Opposite its output, a servo needs a short axle for a support bearing. Take the servo's back face as z = 0, outward positive.

The servo offers a recess 6 mm across and 1 mm deep, with an M3 thread at its centre. The bearing has a 5 mm bore, is 4 mm wide, and must sit from z = 3.7 to 7.7. Its inner ring is 6.9 mm across outside; the axle must not touch the outer ring or the shields. A bracket arm swings ±80° on the outer ring, with its inner face at z = 4.5. The ring sits in a 10 mm hole through the arm, and the axle has to go in by the same hole. The axle stands inside a 25 mm hole in the servo's cradle.

The bearing brings up to 62 N across the axis. The joint is open to dust and outside air. It must be possible to fit axle and bearing from outside, by hand, after the arm is in place. Annual need: 140.

Everything here is round and must share one axis, so I turn it. Stainless 303 cuts freely and won't rust in an open joint.

A 5.96 mm pilot, 0.9 mm long, centres the stub in the recess without touching bottom. The 9 mm body passes the arm's 10 mm hole and gives a broad seat on the servo. Above it a 6.2 mm shoulder, 0.5 mm high, touches only the bearing's inner ring and sets it at z = 3.7.

The journal is 4.99 mm across, so the bearing slides on by hand. It is 3.9 mm long, 0.1 mm shorter than the bearing, so the head of one M3 screw clamps the ring. The screw passes through a 3.2 mm bore.

At the journal's root, 62 N acts 2 mm out on a section modulus of 10 mm³: about 12 MPa. Chamfers of 0.3 mm lead in at both ends.

CAD program (CadQuery, mm):

```python
"""Idler stub. Stands on the servo's back at z = 0 and carries the bearing's inner ring."""

import cadquery as cq

SERVO_H = 35.5
BACK_PILOT_D = 6
BACK_PILOT_H = 1
IDLER_ARM = 24
SHIM = 0.5  # the servo's play in its cradle; the servo lies against the output side, and a shim chosen from 0.2 to 0.8 fills the gap at its back
BEARING_BORE = 5
BEARING_W = 4
BEARING_FLANGE_T = 0.8
FLOAT = 0.4  # under the flange: the horn locates the bracket along the axis, and the outer ring floats
BEARING_OUT = IDLER_ARM + FLOAT + BEARING_FLANGE_T
STUB_D, STUB_SHOULDER_D, STUB_SHOULDER_H, STUB_BORE = 9, 6.2, 0.5, 3.2
STUB_L = BEARING_OUT - BEARING_W - (SERVO_H - SHIM) / 2
JOURNAL_D, JOURNAL_L, STUB_PILOT_D, STUB_PILOT_H = BEARING_BORE - 0.01, BEARING_W - 0.1, BACK_PILOT_D - 0.04, BACK_PILOT_H - 0.1
LEAD_IN = 0.3

stub = (
    cq.Workplane("XY", origin=(0, 0, -STUB_PILOT_H))
    .circle(STUB_PILOT_D / 2).extrude(STUB_PILOT_H)
    .faces(">Z").workplane().circle(STUB_D / 2).extrude(STUB_L - STUB_SHOULDER_H)
    .faces(">Z").workplane().circle(STUB_SHOULDER_D / 2).extrude(STUB_SHOULDER_H)
    .faces(">Z").workplane().circle(JOURNAL_D / 2).extrude(JOURNAL_L)
    .faces("<Z or >Z").edges().chamfer(LEAD_IN)
    .faces(">Z").workplane().hole(STUB_BORE)
)

result = stub
```
